- Design the rod that draws a spring piston forward in a robot's balancer.
- Datum: the piston's front seat on the rod; z toward the eye.
- Piston: hub 26 mm thick with a 24.1 mm bore, held from behind by an M24 nut 21.5 mm high.
- Eye: seats at z = 515 with an M24 shank 38 mm long, and must not unscrew. Its centre is at z = 575.
- Two bronze guides, 50.02 mm bore. Over the 243 mm stroke the front guide's outer edge lies between z = 247 and 490.
- Pull 20 to 36 kN each stroke, 38 kN in an overrun. Up to 2.5 kN pushes the eye sideways.
- The front end runs out into dust past a wiper, with grease inside.
- 2,000 a year.

Pull and side push are worst at different places. Pull is worst in the M24 thread: 38,000 / 353 = 108 MPa. The side push is worst with the rod drawn out, 328 mm ahead of the front guide: 2.5 kN × 328 mm = 820 Nm, or 67 MPa in a 50 mm rod, and 85 MPa with the pull. 42CrMo4 bears both with room for millions of strokes.

The rod is turned from bar between chuck and centre. Its long part is ground to 49.94 mm and hard-chromed by 12 µm, which leaves about 0.06 mm in the guides and a hard face for the wiper.

The tail is 24 mm in diameter and 54 mm long. Hub and nut take 47.5 mm, so the nut is fully engaged. The step to 50 mm is the piston's seat.

The front end is tapped M24, 44 mm deep, so the eye's shank seats on its shoulder before it bottoms. An M6 cross hole, 12 mm from the end, takes a set screw that locks the eye.

The model, in CadQuery:

```python
"""Piston rod."""

import cadquery as cq

LEAD_IN = 0.8
PLAY = 0.06
PITCH = {3: 0.5, 4: 0.7, 5: 0.8, 6: 1, 8: 1.25, 10: 1.5, 12: 1.75, 16: 2, 20: 2.5, 24: 3}
DRILL_POINT = 0.182
ROD_D = 50
ROD_THREAD = 24
ROD_LENGTH = 515
ROD_TAIL = 54
EYE_SHANK = 38

# a solid shaft; both ends have a lead-in
tail = (
    cq.Workplane("XY")
    .circle(ROD_THREAD / 2)
    .extrude(-ROD_TAIL)
    .faces("<Z")
    .chamfer(LEAD_IN)
)
ROD = (
    cq.Workplane("XY")
    .circle((ROD_D - PLAY) / 2)
    .extrude(ROD_LENGTH)
    .faces(">Z")
    .chamfer(LEAD_IN)
    .union(tail)
)

# eye: tapped hole with its drill point
pitch = PITCH[ROD_THREAD]
drill = ROD_THREAD - pitch
depth = EYE_SHANK + 6
deep = depth + 2.5 * pitch
ROD_HOLE = (
    cq.Workplane("XZ", origin=(0, 0, ROD_LENGTH))
    .polyline([
        (0, 2),
        (ROD_THREAD / 2, 2),
        (ROD_THREAD / 2, -depth),
        (drill / 2, -depth),
        (drill / 2, -deep),
        (0, -deep - drill * DRILL_POINT),
    ])
    .close()
    .revolve(360, (0, 0), (0, 1))
)

# set screw: opens into the eye hole
ROD_LOCK_HOLE = (
    cq.Workplane("XZ", origin=(0, ROD_D / 2, ROD_LENGTH - 12))
    .circle(6 / 2)
    .extrude(15)
)

result = ROD.cut(ROD_HOLE).cut(ROD_LOCK_HOLE)
```
